A gym's weight carriage slides up a 45 mm square post and is hauled by a cable over a pulley near the top. Something has to stop the carriage before its cable eye runs into the pulley.

- Datum: the pulley's axle, M10, crossing the post.
- Pulley: 95 mm across.
- Cable eye: its end stands 40 mm above the carriage's top face.
- An M8 bolt crosses the post 53 mm above the axle.
- A bush flange on the axle stands 2 mm proud of the post's side, and the part lies against it.
- The carriage's top face reaches from 0.5 to 6.5 mm off that side.
- Load: a user heaving on the handle, up to 1,335 N upward.
- 3,000 a year, indoors.

Both bolts are already there, so a flat strap on them needs no weld and can be fitted with the pulley. It is laser cut from 4 mm S235, 30 mm wide and 163 mm long, and powder coated. Its holes are 11 and 9 mm.

The eye and the pulley's radius add up to 40 + 47.5 = 87.5 mm. The strap reaches 95 mm below the axle, so the eye stops 7.5 mm short of the rim's lowest point. Standing 2 mm off the post, the 4 mm thickness covers 2 to 6 mm, and lands fully on the carriage's top face.

The second bolt keeps the strap from swinging aside. As a free column 95 mm long, it would buckle at about 9 kN, well above 1,335 N. Bearing on the axle is 1,335 / (10 x 4) = 33 MPa.

The model, in CadQuery:

```python
"""Carriage stop. Held by the axle and the guard bolt of the post's pulley; it meets the carriage before the cable's eye comes to the pulley"""

import cadquery as cq

PLATE = 4
M8_HOLE = 9
M10_HOLE = 11
TOP_STOP = 95
POST_GUARD = 53

y0, y1 = -TOP_STOP, POST_GUARD + 15

result = (
    cq.Workplane("XY", origin=(0, (y0 + y1) / 2, 0))
    .box(30, y1 - y0, PLATE)
    .edges("|Z")
    .fillet(4)
    .faces(">Z")
    .workplane(origin=(0, 0, 0))
    .pushPoints([(0, 0)])
    .hole(M10_HOLE)
    .pushPoints([(0, POST_GUARD)])
    .hole(M8_HOLE)
)
```
